Design the plug on the inner end of a drone's removable arm, for arms whose motor turns clockwise; 450 a year. Zero is the socket's mouth.

The socket is bored 32 H7 for 29 mm, then 31 H7 from 30 to 37 mm. Its keyway, 4.1 mm wide and 11.5 long, is underneath; sockets for the other sense have it on top and must refuse this plug. A collar with an M42 x 1.5 thread pulls the plug home from outside.

The arm is a tube of 33 mm bore starting 2.5 mm out, with two screw holes 24 mm out, 45° either side of the top. A contact insulator, 24.7 mm across and 12 long, faces the socket 36 mm in, held by an M3 screw at mid-length, 45° from the top. A cable plug of 8 x 18 mm must pass through.

Worst load: 110 N upward, 474 mm out. Crews fit it with dirty hands.

A close fit over the full 36 mm would wedge if the arm were offered up crooked. So the nose is 30.94 mm and runs loose in the 32 mm bore. Only the last 6 mm are close, when the nose reaches the 31 mm bore and a 31.94 mm land at the flange enters the mouth. The lands sit 30 mm apart and take the 52 N m as about 1.7 kN each.

A hole for a pressed 4 mm key pin is reamed underneath, 8.5 mm in from the mouth, so the other sense's sockets stop it when the arm is held upright. Across that hole the wall bears about 35 MPa, easy for 6061.

The 39.8 mm flange passes the collar's thread and gives its lip something to pull on. The tail, 32.7 mm, leaves 0.15 mm for glue, and its wall thins from 3.35 to 1.5 mm so that the arm is not stiffened abruptly. A 23 mm throat backs the insulator and passes the cable plug. Round features throughout: two chuckings on a lathe with driven tools.

The part in FreeCAD (millimetres):

```python
"""Clockwise spigot. Z points out along the arm from the socket's mouth, and X points up."""

import math

import FreeCAD as App
import Part
from FreeCAD import Vector

SPIN = -1  # 1 is anticlockwise from above
BOND = 0.15  # adhesive line
SOCKET_BORE, THROAT = 32, 23  # 32 H7
NOSE_BORE, LAND_L, LAND_PLAY = 31, 6, 0.06  # 31 H7. The spigot goes in loose, and its two lands enter together over the last 6, so it cannot wedge
CARRIER_SEAT = 25
CARRIER_L = 12
SPIGOT_NOSE, SPIGOT_FLANGE_D, SPIGOT_FLANGE, SPIGOT_TAIL = 36, 39.8, 2.5, 40
SPIGOT_D, NOSE_D = SOCKET_BORE - LAND_PLAY, NOSE_BORE - LAND_PLAY
SPIGOT_BORE, SPIGOT_STEP, SPIGOT_TAIL_BORE, SPIGOT_SHOULDER = 26, 28, 29.7, 2
KEY_Z = -8.5
KEY_HOLE = 3.97
KEY_ANGLES = {1: 0, -1: 180}  # by sense of spin: an arm goes only into a socket of its own sense
PIN_ANGLES, ARM_PIN_Z = (45, -45), 24
CARRIER_PIN_Z = CARRIER_L / 2 - SPIGOT_NOSE
LEAD = 0.5  # lead-in chamfers
ARM_D = 35
ARM_WALL = 1
ARM_PLUG_D = ARM_D - 2 * ARM_WALL - 2 * BOND


def radial(radius, length, r, z, angle):
    """A cylinder pointing outward from Z, its middle at radius r."""
    outward = Vector(math.cos(math.radians(angle)), math.sin(math.radians(angle)), 0)
    return Part.makeCylinder(radius, length, outward * (r - length / 2) + Vector(0, 0, z), outward)


def half_section(*points):
    """A section of (radius, z) to revolve about Z."""
    corners = [Vector(r, 0, z) for r, z in points]
    return Part.Face(Part.makePolygon(corners + corners[:1]))


def spigot_nose():
    """Diameter and z from the tip to the flange."""
    return [(NOSE_D - 2 * LEAD, -SPIGOT_NOSE), (NOSE_D, 2 * LEAD - SPIGOT_NOSE), (NOSE_D, -LAND_L), (SPIGOT_D, 2 * LEAD - LAND_L), (SPIGOT_D, 0)]


def make_spigot(spin):
    seat = CARRIER_L - SPIGOT_NOSE
    section = half_section(
        *[(d / 2, z) for d, z in spigot_nose()], (SPIGOT_FLANGE_D / 2, 0),
        (SPIGOT_FLANGE_D / 2, SPIGOT_FLANGE), (ARM_PLUG_D / 2, SPIGOT_FLANGE), (ARM_PLUG_D / 2, SPIGOT_TAIL - LEAD), (ARM_PLUG_D / 2 - LEAD, SPIGOT_TAIL),
        (SPIGOT_TAIL_BORE / 2 + LEAD, SPIGOT_TAIL), (SPIGOT_TAIL_BORE / 2, SPIGOT_TAIL - LEAD), (SPIGOT_TAIL_BORE / 2, SPIGOT_STEP), (SPIGOT_BORE / 2, SPIGOT_STEP),
        (SPIGOT_BORE / 2, seat + SPIGOT_SHOULDER), (THROAT / 2, seat + SPIGOT_SHOULDER),
        (THROAT / 2, seat), (CARRIER_SEAT / 2, seat), (CARRIER_SEAT / 2, LEAD - SPIGOT_NOSE), (CARRIER_SEAT / 2 + LEAD, -SPIGOT_NOSE))
    body = section.revolve(Vector(0, 0, 0), Vector(0, 0, 1), 360)
    holes = [radial(KEY_HOLE / 2, 10, NOSE_D / 2, KEY_Z, KEY_ANGLES[spin])]
    holes += [radial(1.5, 10, ARM_PLUG_D / 2, ARM_PIN_Z, a) for a in PIN_ANGLES]
    holes.append(radial(1.5, 10, NOSE_D / 2, CARRIER_PIN_Z, PIN_ANGLES[0]))
    return body.cut(holes)


result = make_spigot(SPIN)
Part.show(result)
```
